A robot joint's output flange turns in a crossed-roller bearing, and the bearing's inner ring has to be clamped on the flange from behind.

Requirements, with z = 0 at the bearing's back face:

- The flange carries a thread M70 × 0.75 from z = 0.1 rearward.
- The inner ring is 70 mm in bore and 77 mm outside. The outer ring starts at 77.1 mm and stands still.
- Parts fitted later, which turn with the flange, begin at z = 2.5.
- Fixed parts round it leave a bore of 82 mm.
- A side load of 2,500 N acts 7 mm from the bearing's middle; the ring must not lift.
- It is tightened from behind and runs in grease.
- 1,200 a year.

The side load tilts the bearing with 2,500 × 0.007 = 17.5 N m. Spread round a 73.5 mm contact circle, that needs a preload of 4 × 17.5 / 0.0735 = 950 N to keep the ring seated. A full ring presses evenly all round, where single screws would press at points.

Only 2.5 mm of depth is free, so the nut is 2.3 mm long, about three pitches of the fine thread. Heat-treated 42CrMo4 suits such a short thread. The nut is turned and threaded from tube, which wastes little metal on a ring with a 3.5 mm wall.

Its outside is 77 mm, with a 0.4 mm chamfer toward the bearing. Contact therefore ends at 76.2 mm, clear of the standing outer ring. A hexagon round the ring would hit the fixed parts, so four 1.5 mm holes in the back face take a pin key. They are drilled 1.6 mm deep and don't break through.

CAD program (FreeCAD, mm):

```python
"""Bearing nut. Here z = 0 is its back face, with the key holes, and z runs forward to the bearing, which it meets at z = 2.3."""

import math
import FreeCAD as App
import Part
from FreeCAD import Vector


def spaced(count, first=0):
    return tuple(first + 360 / count * k for k in range(count))


def polar(r, angle):
    return r * math.cos(math.radians(angle)), r * math.sin(math.radians(angle))


MOUTH = 0.2
DRILL_POINT = 140
CROSS_BORE = 70
outside, bore, length = 77, CROSS_BORE, 2.3  # clamps the inner ring all round
key = {"d": 1.5, "pcd": 73.5, "angles": spaced(4, 45), "depth": 1.6}
nut_section = [(outside, 0), (outside, length, 0.4), (bore, length, 0.1), (bore, 0, 0.1)]


def corners(section):
    """The section's (diameter, z) corners as points on the XZ plane, with its chamfers."""
    points, out = [Vector(p[0] / 2, 0, p[1]) for p in section], []
    for k, (p, given) in enumerate(zip(points, section)):
        beside = (points[k - 1], points[(k + 1) % len(points)])
        out += [p + (q - p).normalize() * given[2] for q in beside] if len(given) > 2 else [p]
    return out


def revolved(section):
    points = corners(section)
    face = Part.Face(Part.makePolygon(points + points[:1]))
    return face.revolve(Vector(0, 0, 0), Vector(0, 0, 1), 360)


def holes(d, pcd, angles, depth):
    """The cutters of a circle of drilled holes that enters the back face, toward +z."""
    mouth = d + 2 * MOUTH
    point = d / 2 / math.tan(math.radians(DRILL_POINT / 2))
    cutter = revolved([(0, -1), (mouth, -1), (mouth, 0), (d, MOUTH), (d, depth), (0, depth + point)])
    return [cutter.translated(Vector(*polar(pcd / 2, a), 0)) for a in angles]


part = revolved(nut_section)
for hole in holes(**key):
    part = part.cut(hole)

result = part
Part.show(result)
```
